Where a drone's leg meets its skid, two half-shells clamp both tubes. This is the outboard half.
- Datum: the crossing of the tube axes; x along the skid, y up the leg, z outboard. The halves meet near z 0.
- Both tubes are 19.05 mm outside with a 1.2 mm wall. The leg's end is at y 16.2 and must not sink further.
- The skid has a 4.5 mm hole at the datum, facing this part, and must not slide or turn.
- The inboard half has 3.4 mm holes at (±15.5, 34) for M3 screws with nuts, and one at (0, 13) for a 2.9 mm tapping screw.
- A foam sleeve on the skid begins 27 mm to one side of the datum, left or right.
- Landing: 117 N down the leg.
- Mud, fertiliser, wash water. 4,000 a year.

Split along the tube axes, the part has no undercut and comes straight out of a two-plate mould. Glass-filled nylon is stiff enough to clamp with and doesn't corrode.

The half-shell is 24 mm across, which leaves a wall of about 2.5 mm. It runs 38 mm along the skid, clear of the foam, and 40 mm up the leg. It stops 0.4 mm short of the split, so that the screws close on the tubes before the halves touch. Sloping webs fill the corners between the two sleeves.

A post inside, 8 mm wide, ends at y 16.2, and the leg stands on it. Its corners are rounded by 2 mm, which with the draft leaves a flat 3.8 mm wide under the tube's wall. Even if this half took the whole 117 N, the wall would press with 117 / (3.8 x 1.2) = 26 MPa, about a quarter of what damp glass-filled nylon bears. The post also holds the 2.5 mm pilot hole for the tapping screw.

A tapered stud, 2 mm high, enters the skid's hole and locks it without another screw.

The model, in build123d:

```python
"""Outer tee."""

import math
from build123d import *

DRAFT = 1
PIN_DRAFT = 0.6
M3_CLEAR = 3.4
PILOT_D = 2.3
LEG_D = 19.05
TEE_D, TEE_L, TEE_H, TEE_EAR, TEE_EAR_T, TEE_BOLT, HALF_GAP = 24, 38, 40, (15.5, 34), 4, 13, 0.4
LEG_FOOT, STUD_HOLE, STUD_H = 16.2, 4.5, 2
SADDLE_BOSS = 8
BASE = (Align.CENTER, Align.CENTER, Align.MIN)
X, Y, Z = Vector(1, 0, 0), Vector(0, 1, 0), Vector(0, 0, 1)
SIDES = (1, -1)


def tan(angle):
    return math.tan(math.radians(angle))


def corners(x, y):
    return [(x, y), (-x, y), (-x, -y), (x, -y)]


def peg(d, at, way, length, draft=0, mode=Mode.ADD):
    """A round boss that narrows by its draft."""
    with Locations(Plane(at, z_dir=way)):
        if draft:
            Cone(d / 2, d / 2 - length * tan(draft), length, align=BASE, mode=mode)
        else:
            Cylinder(d / 2, length, align=BASE, mode=mode)


def bore(d, at, way, length, draft=0):
    peg(d, at, way, length, draft, Mode.SUBTRACT)


def outline(points, plane=Plane.XY, radius=0):
    with BuildSketch(plane) as sketch:
        with BuildLine():
            Polyline(*points, close=True)
        make_face()
        if radius:
            fillet(sketch.vertices(), radius)
    return sketch.sketch


def pad(width, depth, at, height, radius=0, draft=DRAFT, mode=Mode.ADD):
    """A drafted block that rises, or hangs, from its widest face."""
    sections = []
    for rise in (0, height):
        less = abs(rise) * tan(draft)
        sections.append(outline(corners(width / 2 - less, depth / 2 - less), Plane(Vector(at) + Z * rise), radius))
    loft(sections, ruled=True, mode=mode)


def half_sleeve(way, start, end, d=TEE_D):
    """Half of a sleeve round a tube along way, with drafted ends."""
    with BuildPart() as sleeve:
        peg(d, way * (start - 1), way, end - start + 2)
        split(bisect_by=Plane.XY.offset(HALF_GAP))
        for at, out in ((start, -way), (end, way)):
            split(bisect_by=Plane(way * at, z_dir=out + Z * tan(DRAFT)), keep=Keep.BOTTOM)
    return sleeve.part


inner = False

with BuildPart() as tee:
    add(half_sleeve(X, -TEE_L / 2, TEE_L / 2))
    add(half_sleeve(Y, 0, TEE_H))
    pad(2 * TEE_EAR[0] + 9, 10, (0, TEE_EAR[1], HALF_GAP), TEE_EAR_T - HALF_GAP, 4)
    flare = [(TEE_L / 2 - 0.5, LEG_D / 2 + 1.5), (TEE_D / 2 + 2, TEE_D / 2 + 4), (LEG_D / 2 + 1.5, TEE_D - 1)]
    extrude(outline([*flare, *[(-x, y) for x, y in flare[::-1]]], Plane.XY.offset(HALF_GAP)), TEE_EAR_T, dir=Z, taper=5)
    bore(LEG_D, (0, 0, 0), Y, TEE_H + 1)
    pad(SADDLE_BOSS, 2 * (LEG_FOOT - TEE_BOLT), (0, TEE_BOLT, HALF_GAP), TEE_D / 2 + (0.5 if inner else -1.5) - HALF_GAP, 2, PIN_DRAFT)  # the leg stands on this post
    bore(LEG_D, (-TEE_L, 0, 0), X, 2 * TEE_L)
    if not inner:  # a stud keeps the skid from sliding
        peg(STUD_HOLE - 0.1, (0, 0, LEG_D / 2 + 1), -Z, STUD_H + 1, 5)
    for side in SIDES:
        bore(M3_CLEAR, (side * TEE_EAR[0], TEE_EAR[1], 0), Z, TEE_D / 2, PIN_DRAFT)
    bore(M3_CLEAR if inner else PILOT_D + 0.2, (0, TEE_BOLT, 0), Z, TEE_D if inner else LEG_D / 2 + 1, PIN_DRAFT)

result = tee.part
```
